Main hinge shaft of a prosthetic knee, 10 a year. All positions are from the leg's mid-plane, the same on both sides.

- Knee head: reamed 10 mm bore out to 22 mm. The shaft must not turn or slide in it. An M5 set screw reaches it from the rear, at the middle.
- Links: PTFE-lined 10 mm bushes from 22.5 to 32.5 mm, swinging at every step, by up to about 100 degrees in a deep bend, under up to 4.5 kN each.
- Beyond each bush the link has a 6.2 mm hole out to 37 mm.
- The outer end takes an M4 button screw that retains the link; the inner end takes a sensor magnet on an M4 stud 8 mm long.
- It runs dry, without grease.

Dry bushes last only on a hard, smooth shaft, so this one is 100Cr6, turned with stock on the journal, induction-hardened to 60 HRC and ground to 9.96 mm. The hardening stops at the journal's ends, and the threaded tips stay tough.

A flat 0.8 mm deep and 8 mm long at the middle takes the set screw, which locks the shaft against turning and sliding without raising a burr in the head's bore.

The journal ends at 32.3 mm, just inside the bushes. From there 6 mm ends run out to 37.1 mm, 0.1 past the link, so the screw and the magnet tighten against the shaft and leave the links free. Bending at the head's face is 4.5 kN × 5.5 mm = 25 N m, or 255 MPa, well within this steel.

CAD program (build123d, mm):

```python
"""Knee shaft."""

from collections import namedtuple
from build123d import *

SHAFT_D = 10
PLAY = 0.04
LEAD_IN, REAM_ROOM = 0.4, 0.6
LINK_Y = 29
LINK_T = 8
LINK_BOSS = 6.5
KNEE_BUSH_L = 10
SHAFT_END_D, SHAFT_FLAT, SHAFT_FLAT_L = 6, 0.8, 8
SHAFT_HALF, SHAFT_END = LINK_Y - LINK_BOSS + KNEE_BUSH_L - 0.2, LINK_Y + LINK_T + 0.1
Z = Vector(0, 0, 1)
SIDES = (-1, 1)  # outer, inner
FOOTED = (Align.CENTER, Align.CENTER, Align.MIN)
PITCH = {1.6: 0.35, 2: 0.4, 2.5: 0.45, 3: 0.5, 4: 0.7, 5: 0.8, 6: 1, 8: 1.25}


class Drilling(namedtuple("Drilling", "kind at along d depth lead fine", defaults=(0, None))):
    """A hole from its mouth. kind: drill, flat (flat floor), ream, seat (bored, flat floor), tap (blind) or nut (tapped through); lead: its chamfer; fine: a fine pitch."""

    @property
    def pitch(self):
        return self.fine or PITCH[self.d]

    @property
    def core(self):
        return round(20 * (self.d - self.pitch)) / 20

    @property
    def core_depth(self):
        return self.depth + 2.5 * self.pitch


def drill(holes):
    for h in holes:
        with Locations(Plane(h.at, z_dir=h.along)):
            Cylinder(h.d / 2, h.depth, align=FOOTED, mode=Mode.SUBTRACT)
            if h.kind == "tap":
                Cylinder(h.core / 2, h.core_depth, align=FOOTED, mode=Mode.SUBTRACT)
            if h.kind == "ream":
                Cylinder(h.d / 2 - 0.1, h.depth + REAM_ROOM, align=FOOTED, mode=Mode.SUBTRACT)
            if h.lead:
                Cone(h.d / 2 + h.lead, h.d / 2, h.lead, align=FOOTED, mode=Mode.SUBTRACT)


def half_section(points):
    """A sketch for a revolve about z, through (radius, z); (radius, z, R) is reached by an arc, which turns right if R is positive."""
    with BuildSketch(Plane.XZ) as sketch:
        with BuildLine():
            for a, b in zip(points, points[1:] + points[:1]):
                RadiusArc(a[:2], b[:2], b[2]) if len(b) > 2 else Line(a[:2], b[:2])
        make_face()
    return sketch.sketch


def shaft(*steps, start=LEAD_IN, end=LEAD_IN):
    """Outline of a turned piece, from steps (diameter, from z, to z) that rise in z, with a chamfer at each end."""
    points = [p for d, low, high in steps for p in ((d / 2, low), (d / 2, high))]
    (r0, z0), (r1, z1) = points[0], points[-1]
    return ([(r0 - start, z0), (r0, z0 + start)] if start else points[:1]) + points[1:-1] + ([(r1, z1 - end), (r1 - end, z1)] if end else points[-1:])


def solid_section(outline):
    return half_section([(0, outline[0][1]), *outline, (0, outline[-1][1])])


def end_threads(half):
    return [Drilling("tap", (0, 0, side * half), Z * -side, 4, 10.5) for side in SIDES]


KNEE_SHAFT_OUTLINE = [*shaft((SHAFT_END_D, -SHAFT_END, -SHAFT_HALF), start=0.2, end=0), *shaft((SHAFT_D - PLAY, -SHAFT_HALF, SHAFT_HALF)), *shaft((SHAFT_END_D, SHAFT_HALF, SHAFT_END), start=0, end=0.2)]

with BuildPart() as knee_shaft:
    revolve(solid_section(KNEE_SHAFT_OUTLINE), Axis.Z)
    with Locations((SHAFT_FLAT - SHAFT_D / 2, 0, 0)):
        Box(SHAFT_D, SHAFT_D, SHAFT_FLAT_L, align=(Align.MAX, Align.CENTER, Align.CENTER), mode=Mode.SUBTRACT)
    drill(end_threads(SHAFT_END))

result = knee_shaft.part
```
